- Closes the cable box in the top of a welding robot's turret against spatter and dust. 400 a year.
- Datum: the upright turning axis and the turret's milled top, z = 0.
- Opening: x −166 to −78, y ±60. The milled top reaches back to x = −189 and out to y ±75; its rear corners are cut off, from (−164, ±75) to about (−189, ±46).
- Threads in that top: six M4, at (−180, ±30), (−148, ±67) and (−98, ±67).
- Four Ø14 plug necks come up through the part at x = −94, y ±11 and ±33.
- An M10 thread for a lifting eye, at (−178, 0), must stay usable.
- A motor flange stands at x = −65 and forward.
- The part carries no load but must be earthed; there is room for a lug inside near (−157, −14).

With no load to carry, a flat plate is enough: 3 mm mild steel, laser cut and powder coated.

The outline follows the turret's top, 118 long and 150 wide, with the rear corners cut off to match. It ends at x = −70, 5 mm short of the motor flange, so the lid lifts off with the motor in place.

Six clearance holes for M4 spread the clamping round the opening, and a liquid gasket seals the joint. The plug necks pass through Ø14.5 holes with 0.25 mm all round. The gasket under the lid doesn't reach these four gaps, which would let fine dust into the box, so a bead of the same liquid gasket, a silicone that cures in air, fills each one once the lid is screwed down. The beads are cut through before the lid is lifted off. An M10 clearance hole at the rear leaves the lifting thread in the casting, so the eye pulls on iron and not on the sheet.

Powder coat insulates, so a pressed-in M5 earth stud has its own Ø5 hole, and the coating is masked there.

CAD program (CadQuery, mm):

```python
"""Turret lid."""

import cadquery as cq

CLEAR = {3: 3.4, 4: 4.5, 5: 5.5, 6: 6.6, 8: 9, 10: 11, 12: 13.5, 14: 15, 16: 18}

PLINTH_BACK = -189
PLINTH_CORNER = -164
PLINTH_HALF = 75
LID_PLACES = [(-180, -30), (-180, 30), (-148, -67), (-148, 67), (-98, -67), (-98, 67)]
TURRET_REAR_EYE_HOLE = (-178, 0)
EARTH_STUD = (5, 14)
LID_T, LID_FRONT = 3, -70
JUNCTION_OUTLETS, OUTLET_D = [(-94, v) for v in (-33, -11, 11, 33)], 14  # a bead of liquid gasket fills the gap round each neck
LID_EARTH_HOLE = (-157, -14)

side = [(PLINTH_BACK + 1, 45), (PLINTH_CORNER, PLINTH_HALF), (LID_FRONT, PLINTH_HALF)]
lid = (
    cq.Workplane("XY")
    .polyline(side + [(u, -v) for u, v in side[::-1]])
    .close()
    .extrude(LID_T)
)
lid = lid.edges("|Z and (not >X)").fillet(6)
lid = lid.edges("|Z and >X").fillet(3)

lid = (
    lid.faces(">Z")
    .workplane(origin=(0, 0, 0))
    .pushPoints(LID_PLACES)
    .hole(CLEAR[4])
    .pushPoints([TURRET_REAR_EYE_HOLE])
    .hole(CLEAR[10])
    .pushPoints(JUNCTION_OUTLETS)
    .hole(OUTLET_D + 0.5)
    .pushPoints([LID_EARTH_HOLE])
    .hole(EARTH_STUD[0])
)

result = lid
```
